A twin-diaphragm spray pump needs its crankshaft. Two rods stand in a V and must make a 9 mm stroke at 540 rpm. Measure from the crankcase's middle plane.

- Main bearings: 30 mm bore, from 30 to 46 mm on both sides.
- Rod bearings: 50 mm bore, 16 mm wide, centred at +13 and -13 mm. They must be held sideways, and go on whole from the two ends.
- A lip seal for 30 mm runs from 52 to 59 mm on the drive side.
- A belt pulley sits beyond it, from 110 to 146 mm, with a 28 mm bore and a keyway for an 8 mm key.

At the 15 bar relief pressure each diaphragm pushes with 11.5 kN. The belts then bring 44 N m and pull sideways with about 1.2 kN. The crankcase is dry and the bearings are greased for life. We make 60 pumps a year.

With only 4.5 mm of throw, a crank with webs isn't needed. One eccentric carries both rods and can be turned from the same bar: first the journals about their own axis, then the eccentric 4.5 mm off it.

The eccentric is 50 mm across for the rod bearings, with a 57 mm collar 10 mm wide between them. Each bearing lies against the collar and is held outside by a circlip in a 47 mm groove. The core beyond is 36 mm, which stays inside the groove's floor and lets the bearings pass. It ends in the main bearings' shoulders at ±30 mm.

The belt decides the strength. 1.2 kN at 90 mm from the bearing's middle gives 108 N m, about 41 MPa in the 30 mm journal. 42CrMo4 carries that in endless bending with plenty in hand. The bearing seats are ground to k5. The drive end is 28 mm, with a 36 mm long keyway in line with the eccentric.

The part in CadQuery (millimetres):

```python
"""Pump crankshaft. The eccentric lies toward +x, like the keyway."""

import math
import cadquery as cq

B6010 = (50, 80, 16)
SHAFT_GRIP = 0.01
KEY_8 = (8, 7, 4, 3.3)
COUPLING_BORE = 28
BELT_Y = 2010
PULLEY_W = 36
PUMP_Y = 1900
THROW = 4.5
CYLINDER_Z = 13  # each cylinder stands in the plane of its rod's bearing
CRANK_STEPS = ((30 + SHAFT_GRIP, -46, -30), (36, -30, 30), (30 + SHAFT_GRIP, 30, 64), (COUPLING_BORE, 64, BELT_Y + PULLEY_W - PUMP_Y + 4))
CRANK_COLLAR, CRANK_KEYS = (57, CYLINDER_Z - B6010[2] / 2), ((KEY_8, COUPLING_BORE, BELT_Y + PULLEY_W / 2 - PUMP_Y, 36),)
SHAFT_CLIP = (47, 57, 2, 2.15)


def stepped(steps, edge=0.5):
    """The outside of a stepped shaft as (radius, z), with every outer corner broken."""
    line = []
    for k, (d, start, end) in enumerate(steps):
        before, after = (steps[j][0] if 0 <= j < len(steps) else 0 for j in (k - 1, k + 1))
        a, b = min(edge, (d - before) / 2), min(edge, (d - after) / 2)
        line += [(d / 2 - a, start), (d / 2, start + a)] if a > 0.1 else [(d / 2, start)]
        line += [(d / 2, end - b), (d / 2 - b, end)] if b > 0.1 else [(d / 2, end)]
    return [p for k, p in enumerate(line) if not k or math.dist(p, line[k - 1]) > 1e-6]


def shaft(steps, keys=()):
    """A stepped shaft with its keyways toward +x."""
    body = (
        cq.Workplane("XZ")
        .polyline([(0, steps[0][1]), *stepped(steps), (0, steps[-1][2])])
        .close()
        .revolve(360, (0, 0), (0, 1))
    )
    for key, d, middle, length in keys:
        seat = cq.Plane(origin=(d / 2 - key[2], 0, middle), xDir=(0, 0, 1), normal=(1, 0, 0))
        body = body.cut(cq.Workplane(seat).slot2D(length, key[0]).extrude(2 * key[2]))
    return body


CLIP_Z, ECCENTRIC_END = CRANK_COLLAR[1] + B6010[2], 26
ECCENTRIC_STEPS = ((B6010[0] + SHAFT_GRIP, -ECCENTRIC_END, -CRANK_COLLAR[1]), (CRANK_COLLAR[0], -CRANK_COLLAR[1], CRANK_COLLAR[1]), (B6010[0] + SHAFT_GRIP, CRANK_COLLAR[1], ECCENTRIC_END))
CLIP_GROOVES = (-CLIP_Z - SHAFT_CLIP[3], CLIP_Z)

crank = shaft(CRANK_STEPS, CRANK_KEYS)
for d, start, end in ECCENTRIC_STEPS:
    crank = crank.union(cq.Workplane("XY", origin=(THROW, 0, start)).circle(d / 2).extrude(end - start))
for z in CLIP_GROOVES:
    crank = crank.cut(
        cq.Workplane("XY", origin=(THROW, 0, z))
        .circle(CRANK_COLLAR[0] / 2)
        .circle(SHAFT_CLIP[0] / 2)
        .extrude(SHAFT_CLIP[3])
    )

result = crank
```
